Top member of the arm that swings a side cutter out between orchard trees. Its underside lies 102 mm above the arm's base. Datum: the swing axis, x along the arm, in mm.

- A swivel housing, 62 across, comes up through it; its 96 flange, with four M8 threads on an 80 circle, bears from below.
- Two upright cheeks meet its underside, with outer faces at y ±52.5.
- The actuator's eye hangs below it on a pin at (45, 78), and pushes with up to 600 N or pulls with up to 1.3 kN.
- The cutter head hinges 62 below the underside, at x 175. On each side a finger of the head, 24 wide and 10 thick, rises past the arm at y 55 to 65. The arm must stop it at rest and again after 15 degrees of lift.
- The head weighs about 16 kg, 283 beyond its hinge.
- A clip for the motor cable is wanted near x 150.

Outdoors, 60 a year.

All these neighbours meet one level face, so the arm's top is a flat 6 mm plate in S235, laser cut, and the cheeks welded below give it depth.

The stops come free with the cutting. On each side a slot takes the finger: its outer end, at x 187, holds the head level, and its inner end, at 144, catches it after 15 degrees. At rest the head's 44 N m acts 65 mm above the hinge, so each finger presses with about 340 N. The tongue that takes it is 18 mm long and only 17 mm deep, and bends at under 10 MPa.

An ear on one side carries the actuator's pin in an M8 thread, so nothing bulky stands above the plate. The housing gets a 62.4 mm hole and four 9 mm ones. Elsewhere the plate is 105 mm wide, level with the cheeks' outer faces, and its inboard corners are rounded to 20 mm. A 9 mm hole at (150, 19) takes the cable clip.

The part in CadQuery (millimetres):

```python
"""Swing arm."""

from math import cos, radians, sin, tan
import cadquery as cq

LUG_T = 6
SWIVEL_D = 62
SWIVEL_CIRCLE = 80
SWIVEL_FACE = 102
ARM_HALF = 52.5
SWING_RANGE = 60
SWING_CRANK = 90
HEAD_HINGE, HEAD_FLOAT, FINGER_W = (175, 40), 15, 24
CLIP_REACH = 19


def polar(r, angle, about=(0, 0)):
    return about[0] + r * cos(radians(angle)), about[1] + r * sin(radians(angle))


EAR_AT = polar(SWING_CRANK, 90 - SWING_RANGE / 2)
CLEAR = {3: 3.4, 4: 4.5, 5: 5.5, 6: 6.6, 8: 9, 10: 11, 12: 13.5, 16: 17.5}


def plate(points, t):
    """A closed outline, extruded; a point's third number rounds that corner."""
    body = cq.Workplane("XY").polyline([p[:2] for p in points]).close().extrude(t)
    for p in points:
        if len(p) > 2:
            corner = cq.selectors.NearestToPointSelector((p[0], p[1], t / 2))
            body = body.edges(corner).fillet(p[2])
    return body


def both_sides(half):
    """A symmetric outline, from the half on its +y side."""
    return half + [(p[0], -p[1], *p[2:]) for p in half[::-1]]


ARM_CLIP = (150, CLIP_REACH)


def make_swing_arm():
    (x, y), rise, lean = EAR_AT, SWIVEL_FACE + LUG_T - HEAD_HINGE[1], radians(HEAD_FLOAT)
    down, up = HEAD_HINGE[0] + FINGER_W / 2, HEAD_HINGE[0] - FINGER_W / 2 / cos(lean) - rise * tan(lean)
    wide, root = ARM_HALF + 18, ARM_HALF + 1
    notch = [(up - 22, ARM_HALF), (up - 16, wide), (up, wide), (up, root), (down, root), (down, wide), (down + 18, wide, 5)]  # its ends stop the head's finger
    return (
        plate([(-52, ARM_HALF, 20), (x - 44, ARM_HALF, 10), (x - 16, y + 15, 12), (x + 12, y + 15, 12), (x + 40, ARM_HALF, 10), *both_sides(notch), (-52, -ARM_HALF, 20)], LUG_T)
        .faces(">Z").workplane(origin=(0, 0, 0))
        .pushPoints([(0, 0)]).hole(SWIVEL_D + 0.4)
        .polarArray(SWIVEL_CIRCLE / 2, 45, 360, 4).hole(CLEAR[8])
        .pushPoints([EAR_AT]).hole(8)
        .pushPoints([ARM_CLIP]).hole(CLEAR[8])
    )


result = make_swing_arm()
```
